Each leg of a 20 kg drone ends in a bare 16 mm carbon tube, tilted 21° from vertical, which needs a foot. The foot must stay on by itself when it is pulled out of mud, keep the tube's cut end off stone, and grip smooth ground so that the legs do not spread. A hard landing puts 320 N on it, it lives in sun, rain and wet grass, and 400 are used a year.

A rubber cap does all three jobs without glue or screws. EPDM stands sun and water, and at 400 a year a simple compression mould with a core pays.

The bore is 15.4 mm, so the rubber stretches by 0.6 mm, or 4%, and grips the 16 mm tube along 31 mm. That long sleeve is what holds it in mud. Below the tube's end lies a solid sole of 7 mm, which keeps the cut carbon off stone.

The foot is 22 mm across and 38 long. Its lower edge is rounded to 8 mm, because the leg leans by 21° and lands on that edge, never on the flat. The round gives the same contact whichever way the foot is turned on the tube. Two shallow grooves run round the outside. The inner corner at the tube's end has a 0.5 mm radius, so that the rubber does not start to tear there.

The part in CadQuery (millimetres):

```python
"""Foot."""

import cadquery as cq

LEG_D = 16
FOOT_D, FOOT_L, FOOT_R, FOOT_SOLE, FOOT_GRIP, FOOT_GROOVES, FOOT_GROOVE = 22, 38, 8, 7, 0.6, (13, 31), (1.6, 0.7)

r, bore, (wide, deep) = FOOT_D / 2, (LEG_D - FOOT_GRIP) / 2, FOOT_GROOVE
grooves = [q for z in FOOT_GROOVES for q in ((r, z - wide / 2), (r - deep, z - wide / 4), (r - deep, z + wide / 4), (r, z + wide / 2))]

result = (
    cq.Workplane("XZ")
    .lineTo(r - FOOT_R, 0)
    .tangentArcPoint((FOOT_R, FOOT_R))
    .polyline(grooves, includeCurrent=True)
    .lineTo(r, FOOT_L - 1)
    .tangentArcPoint((-1, 1))
    .lineTo(bore, FOOT_L)
    .lineTo(bore, FOOT_SOLE + 0.5)
    .tangentArcPoint((-0.5, -0.5))
    .lineTo(0, FOOT_SOLE)
    .close()
    .revolve(360, (0, 0), (0, 1))
)
```
